- Seats a cam lock on a frameless glass door and gives the hand something to pull; the door has no other handle. 3,000 a year.
- Datum: the lock's axis on the front face of the glass; x towards the door's free edge.
- Glass: 4 mm thick, 24 mm hole, free edge at x 38. No metal may touch it.
- Lock: 19 mm barrel, 16 mm across flats, bezel 22 mm. A nut and washers clamp it from behind. The cam's front face lies 20.9 mm behind the bezel's seat.
- The cam must run just behind a flange whose rear face is 13.8 mm behind the front of the glass.
- A label 44 mm square and 0.5 mm thick, centred at x 8, surrounds the bezel.
- The cabinet's side is at x 43; stay inside it.
- The key's torque, up to 0.5 N m, must not turn the barrel.

The height follows from the lock: 20.9 - 13.8 = 7.1 mm, so I seat the bezel 7 mm above the glass, which leaves 0.1 mm between cam and flange for the paint.

An ABS moulding can insulate the glass, locate the barrel and form the pull at once. A sleeve of 22.6 mm stands in the glass hole. It is 3.5 mm long, shorter than the glass is thick, so the nut clamps the pane and not the sleeve. Its bore has flats with 0.1 to 0.2 mm play a side, which hold the barrel against the key.

A 2.2 mm wall wraps the free edge of the glass and stops the housing from turning. Above it a pull lip 50 mm long rises 14 mm from the glass, enough for fingertips. The body is hollow from behind, with 1.4 mm ribs that bear on the glass, so there are no thick lumps to sink. A recess 0.5 mm deep takes the label flush. The mould parts where the housing lies on the glass.

CAD program (FreeCAD, mm):

```python
"""Lock housing. Origin: the lock's axis on the face of the glass; z points away from the door."""

import math

import FreeCAD as App
import Part
from FreeCAD import Vector

DRAFT, ROOT_R = 0.6, 0.6  # least draft of tall walls; radius at the roots of the pockets
GLASS_W = 300
GLASS_T = 4
LOCK_X = 112
LOCK_D = 19
LOCK_FLATS = 16
BEZEL_D = 22
GLASS_HOLE = 24
HOUSING_NOSE, HOUSING_BOW, HOUSING_R, HOUSING_W, HOUSING_H, HOUSING_EDGE = 19, 3, 8, 50, 7, 0.8
HOUSING_END = GLASS_W / 2 - LOCK_X + 0.5  # inside of the wall that wraps the glass
PULL_T, PULL_H = 2.8, 14
WALL, SLEEVE_D, SLEEVE_L = 2.2, GLASS_HOLE - 1.4, GLASS_T - 0.5
LABEL_W = 44
LABEL_X = 8
LABEL_R = 4
LABEL_T = 0.5
RIB_T = 1.4


def prism(points, direction):
    """Solid that extrudes the polygon through points."""
    return Part.Face(Part.makePolygon(points + points[:1])).extrude(direction)


def edges_at(shape, z):
    """Edges of shape that lie at height z."""
    return [e for e in shape.Edges if all(abs(v.Z - z) < 1e-5 for v in e.Vertexes)]


def rectangle(x, z, length, width):
    """Rectangular wire at height z, centred on (x, 0)."""
    a, b = length / 2, width / 2
    corners = [(-a, -b), (a, -b), (a, b), (-a, b), (-a, -b)]
    return Part.makePolygon([Vector(x + dx, dy, z) for dx, dy in corners])


def double_d(z, height, play=0):
    """Tapered core with the section of the lock barrel, with its flats upright."""
    inset = height * math.tan(math.radians(DRAFT))
    r, x = LOCK_D / 2 + play, LOCK_FLATS / 2 + play
    flats = prism(
        [
            Vector(-x, -LOCK_D, z),
            Vector(x, -LOCK_D, z),
            Vector(x - inset, -LOCK_D, z + height),
            Vector(inset - x, -LOCK_D, z + height),
        ],
        Vector(0, 2 * LOCK_D, 0),
    )
    barrel = Part.makeCone(r, r - inset, height, Vector(0, 0, z))
    return barrel.common(flats)


def profile(arcs, z=0, inset=0):
    """Closed outline through arcs (x, y, radius, first angle, last angle), joined by lines."""
    edges, begin, last = [], None, None
    for x, y, radius, first, final in arcs:
        r = radius - inset if final > first else radius + inset
        start, middle, stop = [
            Vector(x + r * math.cos(math.radians(a)), y + r * math.sin(math.radians(a)), z)
            for a in (first, (first + final) / 2, final)
        ]
        if last is None:
            begin = start
        elif last.distanceToPoint(start) > 1e-6:
            edges.append(Part.LineSegment(last, start).toShape())
        edges.append(Part.Arc(start, middle, stop).toShape())
        last = stop
    if last.distanceToPoint(begin) > 1e-6:
        edges.append(Part.LineSegment(last, begin).toShape())
    return Part.Wire(edges)


def tapered(arcs, height):
    """Solid on a profile of arcs, with drafted walls."""
    wires = [profile(arcs), profile(arcs, height, height * slope)]
    return Part.makeLoft(wires, True, True)


end, taper = HOUSING_END + WALL, 1.5
slope = math.tan(math.radians(taper))
half = HOUSING_W / 2

# bowed nose and its rounded corners
bow_r = (half**2 + HOUSING_BOW**2) / (2 * HOUSING_BOW)
bow_x = bow_r - HOUSING_NOSE
corner_y = half - HOUSING_R
corner_a = math.degrees(math.asin(corner_y / (bow_r - HOUSING_R)))
corner_x = bow_x - (bow_r - HOUSING_R) * math.cos(math.radians(corner_a))
nose = tapered(
    [
        (corner_x, corner_y, HOUSING_R, 90, 180 - corner_a),
        (bow_x, 0, bow_r, 180 - corner_a, 180 + corner_a),
        (corner_x, -corner_y, HOUSING_R, 180 + corner_a, 270),
    ],
    HOUSING_H,
)

# body with the pull lip, seen from the side
lip_root = end - PULL_T + HOUSING_H * slope
housing = prism(
    [
        Vector(corner_x, -HOUSING_W, 0),
        Vector(end, -HOUSING_W, 0),
        Vector(end - PULL_H * slope, -HOUSING_W, PULL_H),
        Vector(end - PULL_T + PULL_H * slope, -HOUSING_W, PULL_H),
        Vector(lip_root, -HOUSING_W, HOUSING_H),
        Vector(corner_x, -HOUSING_W, HOUSING_H),
    ],
    Vector(0, 2 * HOUSING_W, 0),
)
root = Vector(lip_root, 0, HOUSING_H)
housing = housing.makeFillet(
    2, [e for e in housing.Edges if e.CenterOfMass.distanceToPoint(root) < 1e-5]
)
housing = housing.makeFillet(
    0.9, [e for e in edges_at(housing, PULL_H) if abs(e.CenterOfMass.y) < 1e-5]
)
sides = prism(
    [
        Vector(-2 * HOUSING_W, -half - PULL_H * slope, -PULL_H),
        Vector(-2 * HOUSING_W, half + PULL_H * slope, -PULL_H),
        Vector(-2 * HOUSING_W, half - 2 * PULL_H * slope, 2 * PULL_H),
        Vector(-2 * HOUSING_W, -half + 2 * PULL_H * slope, 2 * PULL_H),
    ],
    Vector(4 * HOUSING_W, 0, 0),
)
housing = housing.common(sides).fuse(nose).removeSplitter()
housing = housing.makeFillet(
    HOUSING_EDGE, [e for e in edges_at(housing, HOUSING_H) if e.CenterOfMass.x < end / 2]
)

# wall round the edge of the glass
wall_h = GLASS_T + 1
wall = Part.makeLoft(
    [
        rectangle(end - WALL / 2, 0, WALL, HOUSING_W),
        rectangle(
            end - WALL / 2, -wall_h, WALL - 2 * wall_h * slope, HOUSING_W - 2 * wall_h * slope
        ),
    ],
    True,
    True,
)
housing = housing.fuse(wall)

# hollow between ribs that bear on the glass
r = 2 * ROOT_R
sleeve_r = SLEEVE_D / 2 + 0.2
near = RIB_T / 2 + r
far = math.sqrt((sleeve_r + r) ** 2 - near**2)
sleeve_a = math.degrees(math.atan2(near, far))
top = half - WALL - r
inner_r = bow_r - WALL
rib_a = math.degrees(math.asin(near / (inner_r - r)))
rib_x = bow_x - (inner_r - r) * math.cos(math.radians(rib_a))
pockets = [
    [
        (far, near, r, 180 + sleeve_a, 270),
        (HOUSING_END - r, near, r, 270, 360),
        (HOUSING_END - r, top, r, 0, 90),
        (near, top, r, 90, 180),
        (near, far, r, 180, 270 - sleeve_a),
        (0, 0, sleeve_r, 90 - sleeve_a, sleeve_a),
    ],
    [
        (-far, near, r, 270, 360 - sleeve_a),
        (0, 0, sleeve_r, 180 - sleeve_a, 90 + sleeve_a),
        (-near, far, r, 270 + sleeve_a, 360),
        (-near, top, r, 0, 90),
        (corner_x, corner_y, HOUSING_R - WALL, 90, 180 - corner_a),
        (bow_x, 0, inner_r, 180 - corner_a, 180 - rib_a),
        (rib_x, near, r, 180 - rib_a, 270),
    ],
]
pocket_h = HOUSING_H - LABEL_T - WALL
for arcs in pockets:
    pocket = tapered(arcs, pocket_h)
    pocket = pocket.makeFillet(ROOT_R, edges_at(pocket, pocket_h))
    housing = housing.cut(pocket).cut(pocket.mirror(Vector(0, 0, 0), Vector(0, 1, 0)))

# sleeve in the hole of the glass
sleeve = Part.makeCone(SLEEVE_D / 2 - 0.1, SLEEVE_D / 2, SLEEVE_L, Vector(0, 0, -SLEEVE_L))
housing = housing.fuse(sleeve)
housing = housing.cut(double_d(-SLEEVE_L, SLEEVE_L + HOUSING_H + 1, 0.2))

label_w = LABEL_W + 0.4
label = Part.makeBox(
    label_w, label_w, LABEL_T, Vector(LABEL_X - label_w / 2, -label_w / 2, HOUSING_H - LABEL_T)
)
label = label.makeFillet(
    LABEL_R + 0.2,
    [e for e in label.Edges if abs(e.Vertexes[0].Z - e.Vertexes[1].Z) > LABEL_T / 2],
)
label = label.cut(Part.makeCylinder(BEZEL_D / 2, LABEL_T, Vector(0, 0, HOUSING_H - LABEL_T)))
housing = housing.cut(label)

result = housing
Part.show(result)
```
